Design a hatch for the lower side of an exoskeleton's back box, so that a battery can be changed without disturbing the tubes above. Left and right sides are mirror images, and I want one part number for both: 20 a year.

Take y to the rear from the middle of the front upright and z up from the frame's underside. The upright's flat side runs from y = -12.5 to 12.5 and has a pilot hole for a 4.2 mm screw at z = 75. At the rear an M6 stud end stands out at y = 250.5, z = 120, from a 10 mm spacer that ends level with the upright's flat side. The rear door's inner face is at y = 260, and the panel above starts at z = 137. The battery and its fuse fill y = 39 to 191 and reach up to z = 132; they are drawn out sideways. The hatch carries no load beyond a knock or a hand leaning on it. The box is used indoors.

One screw and one nut should be enough to hold the hatch, and the neighbours offer exactly those two points, near opposite ends. The hatch hangs on them: a 5.5 mm hole at the upright and a 6.6 mm hole at the rear stud.

The plate is 272 mm long and 136 mm high, so it uncovers the whole battery with its fuse. It leaves 1 mm to the panel above and 0.5 mm to the rear door. The corners have a 3 mm radius.

I cut it by laser from 2 mm PET, which is tough enough for knocks. It stays flat, with plain holes and no countersinks. Turned over, it therefore fits the other side, and one cutting file covers both.

The part in CadQuery (millimetres):

```python
"""Battery hatch. Comes off alone, so that a battery is changed with all tubes in place"""

import cadquery as cq

WEB = 25  # mounting channel: web
FLANGE_LINE = 9.5  # bolt line of a flange, from the web's outer face
PET = 2  # cladding
CLEAR = {4: 4.5, 5: 5.5, 6: 6.6, 8: 9, 10: 11, 12: 13}
SCREW_CLEAR = 5.5
BACK_DEPTH = 260
CROSS_STUD_Z = (120, 285)
HATCH_TOP = 136

HATCH_SCREWS = [(0, 75)]

holes = {SCREW_CLEAR: HATCH_SCREWS, CLEAR[6]: [(BACK_DEPTH - FLANGE_LINE, CROSS_STUD_Z[0])]}

y0, y1 = -WEB / 2, BACK_DEPTH - 0.5

result = (
    cq.Workplane("YZ", origin=(-PET / 2, 0, 0))
    .moveTo((y0 + y1) / 2, HATCH_TOP / 2)
    .rect(y1 - y0, HATCH_TOP)
    .extrude(PET)
    .edges("|X")
    .fillet(3)
)

for d, places in holes.items():
    result = result.cut(
        cq.Workplane("YZ").pushPoints(places).circle(d / 2).extrude(PET, both=True)
    )
```
